- Backs the keypad film of a centrifuge and carries the display board behind it.
- Datum: the film's underside; x across from the middle, y up from the film's top edge.
- Film: 108 mm wide at the top, 101 mm at y -77.5, with a curved foot down to y -84.
- Display pane, 57 × 44 × 1 mm, flush under the film, centred at (0, -26.5); 51 × 38 mm of it must stay visible.
- Five key stems, 3.5 mm thick, at (39, -21), (±22.5, -66), (0, -57.5) and (0, -74.5).
- The board's front face lies 9.2 mm behind the film. Its 3 × 8 mm thread-forming screws sit at (±33.5, -37) and (±37, -68); the board is 1.6 mm thick.
- Keys are pressed with about 6 N.
- The plate is glued into a sloping recess in the plastic body, which encloses mains parts; 4,000 a year.
- The recess is 2.5 mm deep from the film's underside and open at the top, where the body ends 1.2 mm above the film. Its floor has an opening for the pillars and the board, 89.4 mm wide, from y -3.8 down to -80.7 in the middle.

The film needs a flat, closed backing, and the board needs four exact stand-offs square to it. One small moulding gives both from a plain two-part tool, since every hole and pillar points the same way. PC-ABS V0 is flame retardant and glues well to a plastic body.

- The plate is 2.5 mm thick and follows the film's outline, 1 mm higher at the top.
- A pocket 1 mm deep, with 0.3 mm of play all round, sets the pane flush. The 52 × 39 mm opening leaves it a ledge 2.8 mm wide.
- 8 mm holes let the stems through with more than 2 mm to spare.
- Four pillars, 6 mm across, end 9.2 mm behind the face. Their pilots are 7.7 mm deep for 6.4 mm of screw, and stop 1.5 mm short of the face, so nothing shows under the film.

The model, in FreeCAD:

```python
"""Keypad plate."""

import FreeCAD as App
import Part
from FreeCAD import Vector

WALL = 2.5
FILM_TOP = 54
FILM_FOOT = 50.5
FILM_SIDE = -77.5
FILM_LOW = -84
WINDOW, WINDOW_AT, PANE, PANE_T = (51, 38), (0, -26.5), (57, 44), 1
KEYS = ((39, -21), (-22.5, -66), (0, -57.5), (0, -74.5), (22.5, -66))  # lid, select, up, down, start
DISPLAY_DEPTH = 9.2
DISPLAY_SCREWS = ((-33.5, -37), (33.5, -37), (-37, -68), (37, -68))  # a driver reaches all four from inside the body


def keypad_outline(top):
    right, left = Vector(FILM_FOOT, FILM_SIDE, 0), Vector(-FILM_FOOT, FILM_SIDE, 0)
    sides = Part.makePolygon([right, Vector(FILM_TOP, top, 0), Vector(-FILM_TOP, top, 0), left])
    foot = Part.Arc(left, Vector(0, FILM_LOW, 0), right).toShape()
    return Part.Face(Part.Wire(sides.Edges + [foot]))


def window_block(width, height, radius, depth):
    """Block with rounded corners, centred on the window, from the top face down."""
    x, y = WINDOW_AT
    block = Part.makeBox(width, height, depth, Vector(x - width / 2, y - height / 2, -depth))
    return block.makeFillet(radius, [e for e in block.Edges if e.BoundBox.ZLength > depth / 2])


plate = keypad_outline(1).extrude(Vector(0, 0, -WALL))
plate = plate.makeFillet(5, [e for e in plate.Edges if abs(e.CenterOfMass.y - FILM_SIDE) < 0.01])

feet = [Vector(x, y, -DISPLAY_DEPTH) for x, y in DISPLAY_SCREWS]
posts = [Part.makeCone(3, 3.1, DISPLAY_DEPTH - WALL, foot) for foot in feet]
plate = plate.multiFuse(posts).removeSplitter()

cuts = [Part.makeCone(1.2, 1.1, DISPLAY_DEPTH - 1.5, foot) for foot in feet]
cuts.append(window_block(WINDOW[0] + 1, WINDOW[1] + 1, 1, WALL))
cuts += [Part.makeCylinder(4, WALL, Vector(x, y, -WALL)) for x, y in KEYS]
cuts.append(window_block(PANE[0] + 0.6, PANE[1] + 0.6, 1.3, PANE_T))
for tool in cuts:
    plate = plate.cut(tool)

result = plate.removeSplitter()
Part.show(result)
```
